- One bracket for two jobs in a walking robot; four a year, two for each.
- Job 1, end of a rocker on a servo. Datum: the servo's axis on the mounting face. Two brackets face each other across it.
- Screws of 3.5 mm sit 8 mm out from the axis, and 16 mm out at 8 mm to either side.
- A screw on the axis, head 4.5 mm, must go in after the brackets are on.
- A pivot axis points outward, 14 mm above the face. Its bushing needs an 8 mm seat in a wall whose outer face is 32 mm out. A 12 mm flange lies outside, an 11 mm ring inside.
- Load: 44 N across the bracket, 20 mm outside that wall. This is the servo's full 2.3 N m at 52 mm from its axis, all on one bracket while the other foot is in the air.
- Job 2, end stop for a battery. Two screws 16 mm apart hold the base. A 12 mm strap presses on the wall, 12 to 24 mm above the mounting face.

Both jobs want a base with one upright wall, so a single L, laser-cut and folded from 2 mm 5052 aluminium, does for all four.

The base is 32 mm square. On the rocker it runs from the servo's axis to the wall's outer face, so two brackets meet edge to edge on the axis. Each has half of a 5 mm hole in that edge, and together they let the 4.5 mm screw head through. Four small holes round the middle serve the rocker's three screws and the battery's two.

The wall is 28 mm high, which covers the strap up to 24 mm. Its 8 mm seat, 14 mm up, is reamed after bending so that the bushing sits true. The 11 mm ring comes down to 8.5 mm above the mounting face, clear of the bend at 4 mm. Three small holes stand round the seat; the fourth, next to the bend, is left out.

The load twists the wall about its upright axis by 44 x 20 = 880 N mm. Between seat and bend the wall is whole, 32 mm by 2, and takes this at 3 x 880 / (32 x 2²) = 21 MPa of shear; 5052 in the H32 temper yields at about 90.

The model, in build123d:

```python
"""Corner bracket. The origin is the middle of the base on the mounting face, with z up the wall; on the rocker, the servo's axis is at x = -16."""

from math import atan2, cos, degrees, radians, sin
from build123d import *

PITCH = 16
BIG_HOLE, SMALL_HOLE, WIDE_HOLE = 8, 3.7, 4.2  # this bracket has no wide holes
RING = PITCH / 2  # radius on which the small holes stand round a big one
SHEET = 2
CHANNEL = 32
HALF = CHANNEL / 2
CORNER = 2
CORNER_LEG, CORNER_PIVOT = 28, 14
HORN_ACCESS = 5  # the horn screw goes in between the rocker's two brackets


def polar(radius, angle, centre=(0, 0)):
    return centre[0] + radius * cos(radians(angle)), centre[1] + radius * sin(radians(angle))


def ring(centre=(0, 0), count=8, start=0):
    """The small holes round one big hole."""
    return [polar(RING, start + 360 * k / count, centre) for k in range(count)]


def holes(big, small, wide=()):
    with BuildSketch() as sketch:
        for places, diameter in ((big, BIG_HOLE), (small, SMALL_HOLE), (wide, WIDE_HOLE)):
            if places:
                with Locations(*places):
                    Circle(diameter / 2)
    return sketch.sketch


def folded(corners, thickness):
    """Section of a bent sheet, from the corners of its middle line."""
    with BuildSketch() as section:
        with BuildLine():
            FilletPolyline(*corners, radius=1.5 * thickness)
            offset(amount=thickness / 2, side=Side.BOTH, kind=Kind.INTERSECTION)
        make_face()
        for end, inner in ((corners[0], corners[1]), (corners[-1], corners[-2])):
            with Locations(Location(end, degrees(atan2(end[1] - inner[1], end[0] - inner[0])))):
                Rectangle(thickness, 1.1 * thickness, align=(Align.MIN, Align.CENTER), mode=Mode.SUBTRACT)
    return section.sketch


middle = SHEET / 2
with BuildPart() as part:
    extrude(Plane.XZ * folded([(-HALF, middle), (HALF - middle, middle), (HALF - middle, CORNER_LEG)], SHEET), amount=HALF, both=True)
    fillet(part.edges().filter_by(Axis.X).group_by(Axis.Z)[-1] + part.edges().filter_by(Axis.Z).group_by(Axis.X)[0], CORNER)
    extrude(holes([(0, 0)], ring(count=4)), amount=SHEET, mode=Mode.SUBTRACT)
    extrude(Plane.YZ * holes([(0, CORNER_PIVOT)], ring((0, CORNER_PIVOT), 4)[:3]), amount=HALF, mode=Mode.SUBTRACT)
    with Locations((-HALF, 0)):
        Hole(HORN_ACCESS / 2)

result = part.part
```
